We need the outer cover for the right thigh of a desktop robot's leg, a hollow moulding that carries wires and a small lamp board. Datum is the hip axis and the thigh's open edge. That edge runs 16.5 mm round the hip and 8.2 mm round a point 55.5 mm back and 30.5 mm down, and its upper side bows on a 22 mm radius about a point 18 mm back and 15 mm down. A lip 0.9 mm high stands 1.9 mm inside the edge, with a gap in its lower side from 44 to 62 mm from the hip toward the knee. At the knee, 51 mm back and 29 mm down, a 7 mm screw head rises 1.7 mm above the edge. The thigh's floor lies 5.2 mm below it and is free at two spots, 29 and 41 mm from the hip toward the knee and 4.8 and 2.4 mm above that line. A light ring of 22.4 mm shows at the hip. Hands squeeze the leg with up to 30 N. The outside is in full view; 5,000 a year.

The knee's screw head sets the depth: 1.7 mm of head, 0.5 mm of air and a 1.8 mm roof make 4 mm. The cover follows the thigh's edge, and its 1.8 mm wall drops over the lip with 0.1 mm to spare, so a squeezing hand can't push the wall inward. At the lip's gap the roof alone holds the wall: 30 N on the foot of a 10 mm length, 2.2 mm below the roof, makes 66 N mm and 12 MPa, where ABS bears about 40 MPa.

ABS gives a clean visible face and takes thread-forming screws. The mould parts at the seam, and everything draws straight out.

No screw should show, so two bosses of 4.4 mm reach 7.4 mm down from the roof to the thigh's floor, at the two free spots, and the screws come from the body's side. Standing on the floor, the bosses also carry the roof under a squeeze.

The hole for the light ring is 22.6 mm. A 2 mm bevel runs round the outer edge. The face also has three slots 1.7 mm wide and a teardrop groove of 0.5 × 0.5 mm.

The part in CadQuery (millimetres):

```python
"""Thigh cover right.

In the result the hip axis stands at x = 4, y = 97 and the thigh's open edge lies at z = 62.3; -X is back, +Y is up and +Z points away from the body.
The numbers below are those of the left cover, whose back is +X; it is mirrored at the end.
"""

import math
import cadquery as cq

HIP = (-4, 97)
KNEE = (47, 68)
THIN = 1.8
DRAFT, DEEP_DRAFT = 1, 0.6
PLAY = 0.2
BOSS_D = 4.2
PILOT_D = 1.6
THIGH = [(HIP, 16.5), ((51.5, 66.5), 8.2), ((14, 82), 22)]
THIGH_SEAM = 62.3
THIGH_FACE = 66.3
THIGH_BEVEL = 2
DRUM_FLOOR = 57.1
TEARDROP, SEAM_W = [(HIP, 12.9), ((1.5, 87.3), 4), ((19.8, 95), 4)], 0.5
THIGH_SLOTS, THIGH_SLOT_W = [((7.5, 80.3), (17, 86.6)), ((10.5, 78.9), (16.8, 83)), ((13.9, 77.8), (16.4, 79.5))], 1.7
THIGH_RING_D = 22.4
THIGH_SCREWS_ON = [(29, 4.8), (41, 2.4)]
THIGH_ANGLE = math.degrees(math.atan2(KNEE[1] - HIP[1], KNEE[0] - HIP[0]))


def belt(level, circles, inset=0):
    """The outline that runs anticlockwise round (centre, radius) circles."""
    circles = [(c, r - inset) for c, r in circles]
    normals = []
    for (a, ra), (b, rb) in zip(circles, [*circles[1:], circles[0]]):
        normals.append(math.atan2(b[1] - a[1], b[0] - a[0]) - math.acos((ra - rb) / math.dist(a, b)))

    def point(circle, angle):
        (x, y), r = circle
        return x + r * math.cos(angle), y + r * math.sin(angle)

    outline = cq.Workplane("XY", origin=(0, 0, level)).moveTo(*point(circles[0], normals[-1]))
    for k, circle in enumerate(circles):
        following = circles[(k + 1) % len(circles)]
        sweep = (normals[k] - normals[k - 1]) % (2 * math.pi)
        outline = outline.threePointArc(
            point(circle, normals[k - 1] + sweep / 2), point(circle, normals[k])
        ).lineTo(*point(following, normals[k]))
    return outline.close()


def thigh_screws(level):
    """The screw centres, which are given about the hip and along the thigh."""
    return (
        cq.Workplane("XY", origin=(*HIP, level))
        .transformed(rotate=(0, 0, THIGH_ANGLE))
        .pushPoints(THIGH_SCREWS_ON)
    )


def make_thigh_cover_left():
    ceiling = THIGH_FACE - THIN

    cover = (
        belt(THIGH_SEAM, THIGH)
        .extrude(THIGH_FACE - THIGH_SEAM, taper=DRAFT)
        .faces(">Z").edges().chamfer(THIGH_BEVEL)
    )
    hollow = (
        belt(THIGH_SEAM, THIGH, THIN)
        .extrude(ceiling - THIGH_SEAM, taper=DRAFT)
        .faces(">Z").edges().chamfer(0.9)
    )
    cover = cover.cut(hollow)

    seam = (
        belt(THIGH_FACE - SEAM_W, TEARDROP, -SEAM_W / 2).extrude(SEAM_W)
        .cut(belt(THIGH_FACE - SEAM_W, TEARDROP, SEAM_W / 2).extrude(SEAM_W))
    )
    cover = cover.cut(seam)

    ring = cq.Workplane("XY", origin=(*HIP, ceiling)).circle((THIGH_RING_D + PLAY) / 2).extrude(THIN)
    cover = cover.cut(ring)

    for a, b in THIGH_SLOTS:
        slot = (
            cq.Workplane("XY", origin=((a[0] + b[0]) / 2, (a[1] + b[1]) / 2, ceiling))
            .slot2D(math.dist(a, b) + THIGH_SLOT_W, THIGH_SLOT_W, math.degrees(math.atan2(b[1] - a[1], b[0] - a[0])))
            .extrude(THIN)
        )
        cover = cover.cut(slot)

    bosses = thigh_screws(ceiling).circle((BOSS_D + 0.2) / 2).extrude(DRUM_FLOOR - ceiling, taper=DRAFT)
    # Cored holes for thread-forming screws.
    pilots = thigh_screws(DRUM_FLOOR).circle((PILOT_D + 0.08) / 2).extrude(ceiling - DRUM_FLOOR, taper=DEEP_DRAFT)
    return cover.union(bosses).cut(pilots)


result = make_thigh_cover_left().mirror("YZ")
```
